A patrol robot charges by backing onto a dock with three sprung plungers. This part holds the robot's three charging contacts and keeps them apart from the metal chassis. Positions are from the middle contact, on the outer face of the chassis wall.

- Wall: 8 mm aluminium, with an opening 50.6 x 18.6 mm, corners of radius 4, and M3 threads at ±29.5 across and ±12.5 up.
- Contacts: in a level row, 16 mm apart. Each is brass, with a head 13 mm across and 2 thick on an M5 stem 23 mm long, and takes a nut 4.7 mm high and a cable eye behind.
- Contact faces 5 to 8 mm outside the wall.
- Up to 43 V, in rain and dirt; the plungers push straight in.
- 80 a year.

Nothing live may come near the wall, neither the stems in the opening nor the nuts behind it. Acetal insulates, takes up little water and mills cleanly from plate, spigot side first. No mould pays for 80 a year.

A flange of 68 x 34 x 6 mm covers the opening and takes four M3 screws. Its spigot, 50 x 18 mm, enters the opening with 0.3 mm all round. The screws have only 0.2 mm round them in their 3.4 mm holes, so they locate the block. The spigot is 10 mm long and stands 2 mm out behind the 8 mm wall, so the nuts bear on plastic, clear of the metal.

The heads sit in a recess of 52 x 22 mm, 1.5 deep. Its rim shields their edges, while their faces stand 0.5 mm proud of it, 6.5 mm from the wall, for the plungers to reach. The stems pass 5.2 mm holes. Of their 23 mm, 14.5 are in the block and 4.7 in the nut, which leaves 3.8 mm. One nut is not enough: an eye clamped against the acetal works loose as the plastic creeps, and then heats. Each contact needs a second, thin M5 nut, 2.7 mm high, which clamps the cable eye against the first. With an eye of at most 1 mm that takes 3.7 mm.

The part in build123d (millimetres):

```python
"""Contact block."""

from build123d import *

CONTACT_BLOCK = (68, 34, 6)
CONTACT_SPIGOT = (50, 18, 10)
CONTACT_PITCH = 16
CONTACT_SCREW = (29.5, 12.5)
CONTACT_STEM = (5, 23)
CONTACT_RECESS = (52, 22)
CONTACT_SEAT = 4.5
DOWN = (0, 0, -1)
CLEARANCE = {3: 3.4, 4: 4.5, 5: 5.5, 6: 6.6, 8: 9}
COUNTERSINK = {3: 6.72, 4: 8.96, 6: 13.44}  # ISO 10642


def outline(points, plane=Plane.XY):
    return plane * Face(Wire.make_polygon([(u, v, 0) for u, v in points]))


def axis(at, way):
    return Plane(at, z_dir=way)


def section(profile):
    """The half section of a round piece, from (diameter, z) corners."""
    return outline([(d / 2, z) for d, z in profile], Plane.XZ)


def drilled(at, along, d, depth, **more):
    return {"at": tuple(at), "along": tuple(along), "d": d, "depth": depth, **more}


def passing(at, along, m, thickness, sunk=False):
    return drilled(at, along, CLEARANCE[m], thickness + 1, **({"countersink": COUNTERSINK[m]} if sunk else {}))


def drill(holes):
    """Cuts the holes from the piece that is being built. Threads are plain, at their major diameter."""
    tools = []
    for h in holes:
        d, depth = h["d"], h["depth"]
        mouth = h.get("tap") or h.get("ream") or d
        steps = [(mouth, -h.get("tap_depth", depth)), (d, -h.get("tap_depth", depth)), (d, -depth)]
        top = [(h["countersink"], 0), (mouth, (mouth - h["countersink"]) / 2)] if "countersink" in h else [(mouth, 0)]
        corners = list(dict.fromkeys([(0, 0), *top, *steps, (0, -depth - 0.3 * d)]))
        tools.append(axis(h["at"], -Vector(h["along"])) * Solid.revolve(section(corners), 360, Axis.Z))
    add(tools, mode=Mode.SUBTRACT)


CONTACT_SCREWS = [(a * CONTACT_SCREW[0], b * CONTACT_SCREW[1]) for a in (-1, 1) for b in (-1, 1)]
CONTACT_BLOCK_HOLES = [passing((x, y, CONTACT_BLOCK[2]), DOWN, 3, CONTACT_BLOCK[2]) for x, y in CONTACT_SCREWS] + [
    drilled((k * CONTACT_PITCH, 0, CONTACT_BLOCK[2]), DOWN, CONTACT_STEM[0] + 0.2, CONTACT_BLOCK[2] + CONTACT_SPIGOT[2] + 1) for k in (-1, 0, 1)]

with BuildPart() as insulator:
    with BuildSketch():
        RectangleRounded(*CONTACT_BLOCK[:2], 2)
    extrude(amount=CONTACT_BLOCK[2])
    with BuildSketch():
        RectangleRounded(*CONTACT_SPIGOT[:2], 4)
    extrude(amount=-CONTACT_SPIGOT[2])
    with BuildSketch(Plane.XY.offset(CONTACT_SEAT)):
        RectangleRounded(*CONTACT_RECESS, 5)
    extrude(amount=CONTACT_BLOCK[2], mode=Mode.SUBTRACT)
    drill(CONTACT_BLOCK_HOLES)

result = insulator.part
```
